We need the iron core for the stator of a 1.5 kW permanent-magnet motor that drives a vacuum pump.

- Torque is 6 N·m without end and 7.2 N·m for short times. Top speed is 3,000 rpm.
- The rotor has eight poles. Its magnets are 49 mm long and its own laminated core is 46 mm outside and 50 mm long.
- A plastic can, up to 66.9 mm outside there, stands between rotor and stator.
- Twelve coils, each of 52 turns of 1 mm wire, are wound in place by a needle, one round each tooth. Each slot also needs an insulating lining 0.25 mm thick.
- The core sits in a water-cooled aluminium frame with a 110 mm bore, against a shoulder. The frame may be heated to 150 °C for fitting. Heat and torque pass into it, with no room for screws or a key.
- Yearly need: 1,000.

Eight poles at 3,000 rpm make the field alternate at 4 x 50 = 200 Hz. Solid iron would heat badly from eddy currents, so the core is a 50 mm stack of 0.35 mm electrical steel. The sheets are stamped and interlocked in the die. The 67 mm bore leaves a disc large enough for the rotor's 46 mm laminations.

The twelve teeth are an even 8.5 mm wide. A slot is 14 mm deep and widens from 10.5 to 18 mm, about 199 mm². Two coil sides put 104 x 0.785 = 82 mm² of copper in it, or 41%, which leaves room for lining and needle. The mouths are only 2.5 mm wide, so that the tooth tips spread the flux and hold the lining.

The outside is ground to 110.08 mm, because a stamped stack is too uneven for a shrink fit. The 0.08 mm interference holds the torque and carries heat into the frame.

The model, in CadQuery:

```python
"""Stator core."""

from math import cos, radians, tan
import cadquery as cq

STATOR_D = 110
STATOR_BORE = 67
STACK_L = 50
SLOTS = 12
TOOTH_W = 8.5
TOOTH_ANGLE = 180 / SLOTS  # of the first tooth; the first slot lies on the X axis
SLOT_R = (36, 50)
SLOT_MOUTH = 2.5
SLOT_CORNER_R = (0.5, 1.25)
STATOR_SHRINK = 0.08


def slot_cutter():
    """A slot between teeth of even width."""
    lean = radians(TOOTH_ANGLE)
    inner, outer = ((r, r * tan(lean) - TOOTH_W / 2 / cos(lean)) for r in SLOT_R)
    return (
        cq.Workplane("XY")
        .polyline([(inner[0], -inner[1]), (outer[0], -outer[1]), outer, inner])
        .close()
        .extrude(STACK_L)
        .edges("|Z and <X")
        .fillet(SLOT_CORNER_R[0])
        .edges("|Z and >X")
        .fillet(SLOT_CORNER_R[1])
    )


def stator_opening():
    """The bore, the slots and their mouths."""
    mouth = cq.Workplane("XY").center(SLOT_R[0], 0).rect(8, SLOT_MOUTH).extrude(STACK_L)
    slot = slot_cutter().union(mouth)
    opening = cq.Workplane("XY").circle(STATOR_BORE / 2).extrude(STACK_L)
    for i in range(SLOTS):
        opening = opening.union(slot.rotate((0, 0, 0), (0, 0, 1), i * 360 / SLOTS))
    return opening


result = (
    cq.Workplane("XY")
    .circle((STATOR_D + STATOR_SHRINK) / 2)
    .extrude(STACK_L)
    .cut(stator_opening())
)
```
